A robot column turns a little more than a full circle, so its end stop has to trail. This piece slides in a curved slot in the base and is pushed by a striker under the column. All radii are about the column's axis. The slot runs from 223.75 to 274.25 and is 38 deep; a keeper covers it outside radius 258. The slot's end faces lie 32 mm beyond the radii at 31° each side of centre, and parallel to them.

The striker is 30 wide with parallel flanks, reaches out to radius 255 with 3 mm rounded edges, and passes 45 above the slot's floor; the rest of the column clears that floor by 69. Its braking must begin with its middle 2° past centre, either way. A crushable buffer, 30 across and 64 long, is screwed to each end of the piece with an M8. At full speed the blow crushes a buffer by 30 mm and reaches 115 kN. We build 300 robots a year.

A buffer that touches the slot's end has its middle on the 31° radius. If that middle sits at 21° on the dog, the dog travels 10°, and a nose that meets the striker 8° from the dog's middle begins to brake it 2° past centre. At full speed the buffer's 30 mm of crush, at radius 247, lets the striker go about 7° further, so it comes to rest about 9° past centre.

Both pairs of end faces are cut parallel to those radii, so buffer and striker land flat. The body is 224 to 274 in radius and 37.5 high, which leaves 0.25 mm each side and 0.5 under the keeper. The nose rises to 66 mm, 3 short of the column, and ends at radius 252, clear of the keeper. It meets the striker over 28 x 21 = 588 mm², or 196 MPa.

The blow lands 18 mm above the body, so the nose root, 28 x 36 mm, bends at about 340 MPa. That calls for heat-treated 42CrMo4; mild steel would yield. It is milled from a block, turned over and faced, and blackened. Each end has an M8 thread 16 deep, on a line that passes 247 mm from the column's axis.

The part in build123d (millimetres):

```python
"""Stop dog."""

import math
from collections import namedtuple
from build123d import *

STOCK = 3  # machining stock on castings
LEAD = 0.5  # lead-in chamfer
EDGE = 1  # chamfer round a milled face that lies open
SEAL_LEAD = (0.7, 2)  # depth and length of the 20 degree lead-in for an O-ring or a lip seal, ISO 3601-2
Thread = namedtuple("Thread", "pitch core clear head sink socket")
METRIC = {3: Thread(0.5, 2.5, 3.4, 5.5, 6.5, 2.5), 4: Thread(0.7, 3.3, 4.5, 7, 8, 3), 5: Thread(0.8, 4.2, 5.5, 8.5, 10, 4),
          6: Thread(1, 5, 6.6, 10, 11, 5), 8: Thread(1.25, 6.8, 9, 13, 15, 6), 10: Thread(1.5, 8.5, 11, 16, 18, 8),
          12: Thread(1.75, 10.2, 13.5, 18, 20, 10), 14: Thread(2, 12, 15.5, 21, 24, 12), 16: Thread(2, 14, 17.5, 24, 26, 14),
          20: Thread(2.5, 17.5, 22, 30, 40, 17)}
WAYS = {"+X": (1, 0, 0), "-X": (-1, 0, 0), "+Y": (0, 1, 0), "-Y": (0, -1, 0), "+Z": (0, 0, 1), "-Z": (0, 0, -1)}


def facing(way, x=0, y=0, z=0):
    """A place whose own Z looks that way."""
    return Plane((x, y, z), x_dir=(0, 1, 0) if way[1] == "X" else (1, 0, 0), z_dir=WAYS[way]).location


def up(height):
    return Pos(0, 0, height)


def spun(angle):
    return Rot(0, 0, angle)


def polar(radius, angle):
    return radius * math.cos(math.radians(angle)), radius * math.sin(math.radians(angle))


CENTRE = ((0, 0),)
PAD_CORNER = 25
Pad = namedtuple("Pad", "name at w h over corner", defaults=[STOCK + 1, PAD_CORNER])  # milled, with the cutter's radius in the corners
Seat = namedtuple("Seat", "name at d depth cored over fit sealed", defaults=[0, False, False])  # round face or bore, opened from "cored"
Holes = namedtuple("Holes", "name at points d depth over tap pitch thread sink ream", defaults=[0, 0, 0, 0, 0, False])
Track = namedtuple("Track", "name at inner outer half setback over corner", defaults=[10])  # a milled slot in the shape of curved_bar
Bevel = namedtuple("Bevel", "name at plan size beyond", defaults=[EDGE, None])  # a milled chamfer round a face, or round what lies beyond that y
DRILL_POINT = 140


def tapped(name, at, points, size, thread, over=0):
    m = METRIC[size]
    return Holes(name, at, points, m.core, thread + math.ceil(3 * m.pitch), over, size, m.pitch, thread)


def places(holes, frame=Pos()):
    return [frame * holes.at * Pos(x, y) for x, y in holes.points]


def half_section(points, radius=0):
    """A sketch on XZ from (diameter, z) corners, ready to revolve about Z."""
    with BuildSketch(Plane.XZ) as section:
        with BuildLine():
            Polyline([(d / 2, z) for d, z in points], close=True)
        make_face()
        if radius:
            fillet([v for v in section.vertices() if v.X > 0], radius)
    return section.sketch


def round_body(points, radius=0):
    with BuildPart() as body:
        revolve(half_section(points, radius), Axis.Z)
    return body.part


def removed(cut):
    """The solids that one machined feature takes away."""
    if isinstance(cut, Bevel):
        skirt, reach = (up(-2 * cut.size) * offset(cut.plan, k * cut.size, mode=Mode.PRIVATE) for k in (1, 2))
        with BuildPart() as rim:
            extrude(reach, 3 * cut.size)
            extrude(skirt, 3 * cut.size, taper=45, mode=Mode.SUBTRACT)
            if cut.beyond is not None:
                split(bisect_by=Plane.ZX.offset(cut.beyond))
        return [cut.at * rim.part]
    top = cut.over + 0.01
    if isinstance(cut, Pad):
        with BuildPart() as slab:
            with BuildSketch():
                RectangleRounded(cut.w, cut.h, cut.corner)
            extrude(amount=cut.over)
        return [cut.at * slab.part]
    if isinstance(cut, Track):
        with BuildPart() as slot:
            extrude(curved_bar(cut.inner, cut.outer, cut.half, cut.setback, cut.corner), cut.over)
        return [cut.at * slot.part]
    if isinstance(cut, Seat):
        deep, long = SEAL_LEAD if cut.sealed else (LEAD, LEAD)
        mouth = [(cut.d, -long), (cut.d + 2 * deep, 0), (cut.d + 2 * deep, top)] if cut.fit else [(cut.d, top)]
        return [cut.at * round_body([(0, -cut.depth), (cut.d, -cut.depth), *mouth, (0, top)])]
    if not cut.d:
        return [place * round_body([(0, 0), (cut.sink, 0), (cut.sink, top), (0, top)]) for place in places(cut)]
    drill, depth = (cut.d - 0.2, cut.depth + 2) if cut.ream else (cut.d, cut.depth)
    wide, length = (cut.d, cut.depth) if cut.ream else (cut.tap, cut.thread)
    outline = [(0, -depth - drill / 2 / math.tan(math.radians(DRILL_POINT / 2))), (drill, -depth)]
    outline += [(drill, -length), (wide, -length)] if wide else []
    outline += [(outline[-1][0], 0), (cut.sink, 0)] if cut.sink else []
    hole = round_body([*outline, (outline[-1][0], top), (0, top)])
    return [place * hole for place in places(cut)]


def machine(cuts):
    """Takes the machined features out of the part that is being built."""
    for cut in cuts:
        if not isinstance(cut, Holes):
            add(removed(cut), mode=Mode.SUBTRACT, clean=False)
    if holes := [solid for cut in cuts if isinstance(cut, Holes) for solid in removed(cut)]:
        add(holes, mode=Mode.SUBTRACT)


def curved_bar(inner, outer, half, setback=0, corner=0):
    """A part of a ring about Z that lies across +Y. Its ends are parallel to the radii at "half" degrees to each side, and fall short of them by setback."""
    (a, b), (c, d) = (polar(r, 90 - half + math.degrees(math.asin(setback / r))) for r in (inner, outer))
    with BuildSketch() as bar:
        with BuildLine():
            Line((a, b), (c, d))
            ThreePointArc((c, d), (0, outer), (-c, d))
            Line((-c, d), (-a, b))
            ThreePointArc((-a, b), (0, inner), (a, b))
        make_face()
        if corner:
            fillet(bar.vertices(), corner)
    return bar.sketch


LONG_BUFFER_H = 64
STRIKER_W, STRIKER_R, STRIKER_EDGE = 30, 255, 3
DOG_R0 = 224
DOG_R1 = 274
DOG_H = 37.5
DOG_NOSE_H = 66
DOG_BUFFER_R = 247
DOG_NOSE_ARC, DOG_BUFFER_ARC = 8, 21  # degrees from the dog's middle to that of the striker as it pushes, and to that of a buffer
DOG_SEATS = [spun(-side * DOG_BUFFER_ARC) * facing(way, -side * LONG_BUFFER_H / 2, DOG_BUFFER_R, DOG_H / 2) for way, side in (("-X", -1), ("+X", 1))]
DOG_THREADS = [tapped("buffer thread", at, CENTRE, 8, 16) for at in DOG_SEATS]


def dog_plans():
    """The outlines of the dog's body and of its nose."""
    return curved_bar(DOG_R0, DOG_R1, DOG_BUFFER_ARC, LONG_BUFFER_H / 2), curved_bar(DOG_R0, STRIKER_R - STRIKER_EDGE, DOG_NOSE_ARC, STRIKER_W / 2)


with BuildPart() as dog:
    for plan, height in zip(dog_plans(), (DOG_H, DOG_NOSE_H)):
        extrude(plan, height)
    machine(DOG_THREADS)

result = dog.part
```
